Two surgical lamps hang from a ceiling on one vertical steel down tube, whose top is a spigot 60 mm across and 10 mm high above a 75 mm shoulder. Design the part that holds this tube on four M12 studs, which stand on a 180 × 110 mm rectangle about the tube's axis, so that the tube can be set plumb under an uneven ceiling. It also carries the earth connection, two power supplies (base 99 × 97 mm, two M3 threads 55 mm apart) and two terminal blocks (26 × 50 mm, two M3 threads 36 mm apart), all inside a round cover 320 mm across. The lamps load it with at most 510 N and 370 N m in any direction, and it must bear four times that without yielding; 500 are needed a year.

The load is mostly bending, between the tube and the studs. At four times load, in the worst direction, one stud pulls with about 8.4 kN, 68 mm outside the tube's shoulder. Over the full width of a 12 mm plate of S235 that averages 100 MPa. The peak beside the tube is far higher. By the handbook formula for a moment at the centre of a round plate, even support all along the stud circle would give about 235 MPa there; four single studs and the weight raise it to about 350 MPa. S235 yields at 235 MPa, so such a plate would miss the need by about half. This one is therefore 15 mm thick and of S355, which yields at 355 MPa. The peak falls with the square of the thickness, to about 225 MPa, and it still has to be tested. The M3 screws are 20 mm long, so that they reach 5 mm into the supplies and blocks.

The plate is a laser-cut disc, 250 mm across, so the stud nuts sit well inside its edge. The stud holes are 13.5 mm, so the plate can tilt a little between nuts above and below it. The 60.4 mm centre hole takes the spigot, which ends 5 mm below the top face and leaves a corner for the weld. A 5 mm fillet fills it. At four times load the weld carries about 300 N/mm, which is about 85 MPa in its 3.5 mm throat; the tube's S235 yields in shear at 136 MPa. In a 12 mm plate the corner would be only 2 mm deep, and the 1.4 mm throat of a 2 mm fillet would see 210 MPa.

The supplies sit on either side of the tube and overhang the edge, still inside the cover. The terminal blocks sit on the other two sides. Their screws come from below through 3.4 mm holes drilled in a jig, and an M5 thread beside one block takes the earth lug.

The part in FreeCAD (millimetres):

```python
"""Flange."""

import FreeCAD as App
import Part
from FreeCAD import Vector

FLANGE_D = 250
FLANGE_T = 15  # of S355
FLANGE_BORE = 60
STUDS = [(x, y) for x in (-90, 90) for y in (-55, 55)]
SUPPLY_Y = 84
SUPPLY_PITCH = 55
TERMINAL_X = 100
TERMINAL_PITCH = 36
EARTH_X = -70

supply = [(x, y) for x in (-SUPPLY_PITCH / 2, SUPPLY_PITCH / 2) for y in (-SUPPLY_Y, SUPPLY_Y)]
terminals = [(x, y) for x in (-TERMINAL_X, TERMINAL_X) for y in (-TERMINAL_PITCH / 2, TERMINAL_PITCH / 2)]

# A thread stands at its major diameter.
holes = [
    Part.makeCylinder(d / 2, FLANGE_T + 2, Vector(x, y, -1))
    for d, points in (
        (FLANGE_BORE + 0.4, [(0, 0)]),
        (13.5, STUDS),
        (3.4, supply),
        (3.4, terminals),
        (5, [(EARTH_X, 0)]),
    )
    for x, y in points
]

result = Part.makeCylinder(FLANGE_D / 2, FLANGE_T).cut(holes)
Part.show(result)
```
